- Links a balance's pan to its weighing cell, and takes a calibration weight.
- Datum: pan axis, top of the cell's arm; z up. The arm is 4.76 mm thick with a 9 mm hole.
- Inside slides a brass plunger that carries the pan: a 3.92 mm pin above a 4.88 mm piston, which spans z = -15.8 to 4.2 and stops there upward. Below it come a spring, 4.5 x 10 mm, and an M6 x 6 set screw.
- The plunger yields in overload. With 9.8 N at the pan's edge, 40 mm out, it mustn't jam (friction 0.2).
- Calibration weight: a 100 g ring, bore 14 mm with a 0.5 mm chamfer at its lower edge, parked with its underside at z = 5.7. It is lowered 2.5 mm onto the stem and must lie centred.
- Room: a 12 mm hole in the housing, 1 mm clear all round; the pan's support sinks to z = 24.4. Below the arm, a wall stands 6.2 mm from the axis.
- 2,500 a year.

All its surfaces share one axis, so the stem is turned from aluminium bar, which keeps the cell's dead load low. Hard anodising, 25 µm thick, protects the bores from the sliding plunger.

The top ends at z = 23.2, under the sunken support. From there down to the piston's foot the plunger is guided over 39 mm. A load at the pan's edge then causes friction of 2 x 0.2 x 40 / 39 = 41% of itself, and the plunger still slides. With 16 mm of guide it would jam. The bore steps from 4 to 5 mm, and this shoulder is the piston's upper stop.

Outside, the sleeve is 9 mm, with 1.5 mm clear in the housing's hole and 2.5 mm in the parked ring. An 18.5 mm flange carries the ring at z = 3.2, and a 45 degree cone above it, 13 mm across at its foot, guides the bore to within 1 mm of centre: 0.5 mm of play, and 0.5 mm more for the bore's chamfer.

Below the flange, a 9.03 mm seat is pressed into the arm. The 8.6 mm tail drops through freely first.

CAD program (FreeCAD, mm):

```python
"""Stem. Its axis is z; the top of the cell's arm, z = 0 in the brief, is at z = STEM_Z = 71.76 here."""

import FreeCAD as App
import Part
from FreeCAD import Vector

STEM_D, STEM_ENDS, STEM_BORE, STEM_SHOULDER, STEM_THREAD = 9, (40, 95), 5, 76, 9
PLUNGER_BORE = 4
UPPER_Z = 67
GUIDE_T = 4.76
STEM_Z = UPPER_Z + GUIDE_T
WEIGHT_BORE = 14
WEIGHT_Z, WEIGHT_DROP = 77.5, 2.5
SEAT_D, SEAT_Z = 18.5, WEIGHT_Z - WEIGHT_DROP


def turned(profile):
    """A round piece about z from its (radius, z) profile."""
    points = [Vector(x, 0, z) for x, z in profile]
    face = Part.Face(Part.makePolygon(points + points[:1]))
    return face.revolve(Vector(0, 0, 0), Vector(0, 0, 1), 360)


def shoulder(d):
    """Where the drill's point, the plunger's seat in the stem, is d across."""
    return d / 2, STEM_SHOULDER + 0.3 * (STEM_BORE - d)


def stem_profile():
    """From the top: the sleeve, the cone and flat seat of the calibration weight, the press seat and the tail."""
    (low, top), r, cone, rim = STEM_ENDS, STEM_D / 2, WEIGHT_BORE / 2 - 0.5, SEAT_D / 2
    tight, tail = r + 0.015, r - 0.2
    return [
        (r, top), (r, SEAT_Z + cone - r), (cone, SEAT_Z), (rim, SEAT_Z),
        (rim, STEM_Z), (tight, STEM_Z), (tight, UPPER_Z), (tail, UPPER_Z - 1), (tail, low),
    ]


low, top = STEM_ENDS
thread_end = low + STEM_THREAD
inside = [(3, low), (3, thread_end), (STEM_BORE / 2, thread_end), shoulder(STEM_BORE), shoulder(PLUNGER_BORE), (PLUNGER_BORE / 2, top)]

result = turned(stem_profile() + inside)
Part.show(result)
```
